A robot's gripper for solar modules hangs from two parallel beams, and this is one of them. Measured from its near end, an adapter plate is screwed on top with M8 screws between 25 and 585 mm, beyond which the beam is free; it carries cup holders on its outer side at 410, 1,070 and 1,730 mm, each with two M8 screws 60 mm apart in height, a valve plate on top at 950 and 1,350 mm, and clamps, a lifter and sensors below, from 182 to 1,958 mm. Its share of the load is 25 kg centred at 1,070 mm plus some 25 kg of equipment, moved at up to 3 m/s². Positions must be adjustable on site, outdoors; 80 beams are needed a year.

Much equipment has to be fixed on three sides and shifted later, so I take a slotted 6063 profile and saw it to length. A steel tube would be heavier on the wrist and would need every hole drilled anew.

The section is 60 mm wide and 120 mm high, standing upright, because the load bends the free end downward and height counts most there. Each narrow face has one slot for nuts. Each tall face has two, 60 mm apart, so both screws of a cup holder find a slot and the holder can't tilt.

The length is 2,000 mm, which carries the last clamp at 1,958 mm with a little to spare. No hole is drilled at all: the equipment is screwed to sliding nuts put in from the ends.

The profile comes anodised. Only its sawn ends are dressed, with a 0.5 mm chamfer for the hands.

The model, in CadQuery:

```python
"""Beam. z runs along it from the far end to the near one, and y is up; BEAM_X gives both ends from the axis of the robot's flange."""

import cadquery as cq

EDGE_BREAK = 0.5  # the chamfer on cut edges that a hand meets
BEAM_X = (-1730, 270)
BEAM_W = 60
BEAM_H = 120
BEAM_SLOTS = (-30, 30)
SLOT_LIP = 4.5
PROFILE_CORNER = 2
T_SLOT = [(-5, 0), (-5, -SLOT_LIP), (-10, -SLOT_LIP), (-10, -10), (-6.5, -13.5), (6.5, -13.5), (10, -10), (10, -SLOT_LIP), (5, -SLOT_LIP), (5, 0)]  # slot 10


def slotted(w, h, side_slots):
    """The outline of a profile with a slot in each narrow face, and slots at side_slots in the others."""
    line = []
    for quarter in range(4):
        half, out, slots = (h / 2, w / 2, side_slots) if quarter % 2 else (w / 2, h / 2, (0,))
        face = [(PROFILE_CORNER - half, out), *[(at + x, out + y) for at in slots for x, y in T_SLOT], (half - PROFILE_CORNER, out)]
        for _ in range(quarter):
            face = [(y, -x) for x, y in face]
        line += face
    return line


def in_corners(void):
    return [[(a * x, b * y) for x, y in void] for a in (-1, 1) for b in (-1, 1)]


BEAM_VOID = [(x * a, y * b) for a, b, way in ((1, 1, 1), (-1, 1, -1), (-1, -1, 1), (1, -1, -1)) for x, y in [(28.2, 18.2), (19.2, 18.2), (14.7, 22.8), (14.7, 37.2), (15.5, 40), (9, 46.5), (7.2, 44.7)][::way]]
voids = [BEAM_VOID] + in_corners([(11.8, 49.2), (10.5, 47.8), (17, 41.3), (19.2, 41.8), (28.2, 41.8), (28.2, 57.2), (27.2, 58.2), (11.8, 58.2)])
length = BEAM_X[1] - BEAM_X[0]

profile = cq.Workplane("XY").polyline(slotted(BEAM_W, BEAM_H, BEAM_SLOTS)).close()
for void in voids:
    profile = profile.polyline(void).close()

bar = profile.extrude(length)
result = bar.faces("|Z").edges().chamfer(EDGE_BREAK)
```
